- Function: the resistance of a braking resistor, 750 ohm within 5%.
- Duty: 760 V for up to 10 s at 3% duty; 150 W continuous. Surface load at most 15 W/cm² while braking.
- Carrier: a ceramic bar 28 mm wide and 3 mm thick with fully rounded edges. Measured from either end of the 120 mm bar, a stainless band 0.3 mm thick covers 5 to 9 mm. The turns have the 100 mm between the 10 mm marks.
- Ends: each is joined to the face of its band and must carry 1.01 A.
- Surroundings: set in cement, so bare turns are allowed if they stay at least 0.3 mm apart.
- Yearly need: 50,000.

The surface load and the gap between turns pull the wire size in opposite directions. I choose nickel-chromium 80/20 of 0.15 mm.

- One turn is 59.9 mm long and has 3.69 ohm, so 203 turns make 750 ohm.
- Over 100 mm the pitch is 0.49 mm, which leaves gaps of 0.34 mm.
- The 12.2 m of wire has 57 cm² of surface: 770 W / 57 cm² = 13 W/cm².

A 0.12 mm wire would reach 26 W/cm². A 0.2 mm wire would need 360 turns and leave less than 0.08 mm between them.

The wire is laid turn by turn in one even layer. Each end slants up from the last turn on to its band and lies there for about 8 mm, which gives room for spot welds.

CAD program (CadQuery, mm):

```python
"""Winding. One spaced layer of resistance wire, 203 turns for 750 ohm; each end laps on to a band and is spot welded there."""

from math import pi
import cadquery as cq

OHMS = 750
CORE_LENGTH = 120
CORE_WIDTH = 28
CORE_THICK = 3
STRIP = 0.3
BAND_WIDTH = 4
BAND_SETBACK = 5
WIRE, RESISTIVITY = 0.15, 1.09e-3  # NiCr 80/20, ohm mm
WIRE_OFF, WIRE_LAP = 1, 8  # from band to first turn, and the length of wire that lies on the band's face
WINDING_START = BAND_SETBACK + BAND_WIDTH + WIRE_OFF
WOUND_LENGTH = CORE_LENGTH - 2 * WINDING_START
FLAT, RISE = CORE_WIDTH - CORE_THICK, (CORE_THICK + WIRE) / 2
OHMS_A_TURN = RESISTIVITY * (2 * FLAT + 2 * pi * RISE) / (pi * WIRE**2 / 4)
TURNS = round(OHMS / OHMS_A_TURN)
PITCH = WOUND_LENGTH / TURNS


def wire_end():
    """It lies on the band's face and slants down to the first turn, at x = 0."""
    on_band = [(-WIRE_OFF - BAND_WIDTH / 2, -WIRE_LAP, RISE + STRIP), (WIRE - WIRE_OFF, 0, RISE + STRIP)]
    points = [cq.Vector(*p) for p in (*on_band, (0, WIRE_LAP, RISE), (0, FLAT / 2, RISE))]
    return cq.Wire.makePolygon(points).fillet(WIRE_OFF)


def wire_path():
    start = cq.Vector(0, FLAT / 2, RISE)
    below = cq.Vector(PITCH / 2, FLAT / 2, -RISE)
    across = cq.Vector(PITCH / 2, -FLAT / 2, -RISE)
    above = cq.Vector(PITCH, -FLAT / 2, RISE)
    turn = [
        cq.Edge.makeTangentArc(start, cq.Vector(0, 1, 0), below),
        cq.Edge.makeLine(below, across),
        cq.Edge.makeTangentArc(across, cq.Vector(0, -1, 0), above),
        cq.Edge.makeLine(above, cq.Vector(PITCH, FLAT / 2, RISE)),
    ]
    turns = [edge.moved(cq.Location((n * PITCH, 0, 0))) for n in range(TURNS) for edge in turn]
    far_end = wire_end().moved(cq.Location((WOUND_LENGTH, 0, 0), (0, 0, 1), 180))
    return cq.Wire.assembleEdges([*wire_end().Edges(), *turns[:-1], *far_end.Edges()])


path = wire_path()
diameter = WIRE

result = (
    cq.Workplane(cq.Plane(origin=path.startPoint(), normal=path.tangentAt(0)))
    .circle(diameter / 2)
    .sweep(path, transition="transformed")
)
```
